Front cover plate for the winch block of a small dredge. It closes the block and ties the front ends of the axles and posts; thicker plates behind it carry the hoisting load.

Measure from the middle of the block's foot, x across and z up.
- Two drum axles, 16 mm thick, end flush at (±50, 48), each with an M8 thread.
- Four posts, 14 mm thick, end flush at (±22, 200) and (±24, 183), each with an M6 thread.
- To be covered: guards of 42 mm radius round both axles, and a motor 56 mm wide from z = 95 to 173.
- A 2 mm steel band closes the block's sides and follows this plate's edge.
- A leg tube crosses under the plate, with its crest at z = 0.7.
- Rain and splashes. 60 a year.

The parts behind set the outline: two drums side by side below, and a narrow motor above. So the plate is pear-shaped, 192 mm wide at the drums and 74 mm at the top.

The lower lobes have a 50 mm radius, which leaves room for the 2 mm band outside the 42 mm guards. Straight flanks run tangent to the lobes and to the 8 mm top corners, so the band can follow the edge without a kink. The lowest edge is at z = 1, just clear of the leg tube.

With no hoisting load to carry, 3 mm of S235 is enough. Laser cutting makes outline and holes in one step and needs no tool. The holes are 9 mm for the two M8 screws and 6.6 mm for the four M6, with normal clearance, because axles and posts are already located behind. The edges are tumbled before painting.

The part in build123d (millimetres):

```python
"""Block cheek, drawn lying on its back: the height z of the brief runs along y here, and the thickness along z."""

import math
from build123d import *

UP = (0, 0, 1)
CLEARANCE = {5: 5.5, 6: 6.6, 8: 9, 10: 11, 12: 13.5}
CHEEK_T = 3
BLOCK_H = 211
BLOCK_TOP_HALF = 37
BLOCK_TOP_R = 8
LOBE_X, LOBE_Z, LOBE_R = 46, 51, 50
AXLE_X = 50
AXLE_Z = 48
AXLES = [(-AXLE_X, AXLE_Z), (AXLE_X, AXLE_Z)]
SPACERS = [(k * x, z) for x, z in ((22, 200), (24, 183)) for k in (-1, 1)]
CHEEK_HOLES = [(AXLES, CLEARANCE[8]), (SPACERS, CLEARANCE[6])]
FLANK = math.atan2(LOBE_X - BLOCK_TOP_HALF + BLOCK_TOP_R, BLOCK_H - BLOCK_TOP_R - LOBE_Z) + math.asin(
    (LOBE_R - BLOCK_TOP_R) / math.hypot(LOBE_X - BLOCK_TOP_HALF + BLOCK_TOP_R, BLOCK_H - BLOCK_TOP_R - LOBE_Z))  # from upright


def pear(inset=0):
    """The block's outline."""
    lobe, top = LOBE_R - inset, BLOCK_TOP_R - inset
    c, s = math.cos(FLANK), math.sin(FLANK)
    x, z = BLOCK_TOP_HALF - BLOCK_TOP_R, BLOCK_H - BLOCK_TOP_R
    edges = [Edge.make_line((-LOBE_X, LOBE_Z - lobe), (LOBE_X, LOBE_Z - lobe)), Edge.make_line((-x, z + top), (x, z + top))]
    for k in (1, -1):
        low, high = (k * (LOBE_X + lobe * c), LOBE_Z + lobe * s), (k * (x + top * c), z + top * s)
        edges += [Edge.make_three_point_arc((k * LOBE_X, LOBE_Z - lobe), (k * (LOBE_X + lobe), LOBE_Z), low), Edge.make_line(low, high),
                  Edge.make_tangent_arc(high, (-k * s, c, 0), (k * x, z + top))]
    return Face(Wire.combine(edges)[0])


with BuildPart() as piece:
    extrude(pear(), CHEEK_T, dir=UP)
    for places, d in CHEEK_HOLES:
        with Locations(*places):
            Hole(d / 2)

result = piece.part
```
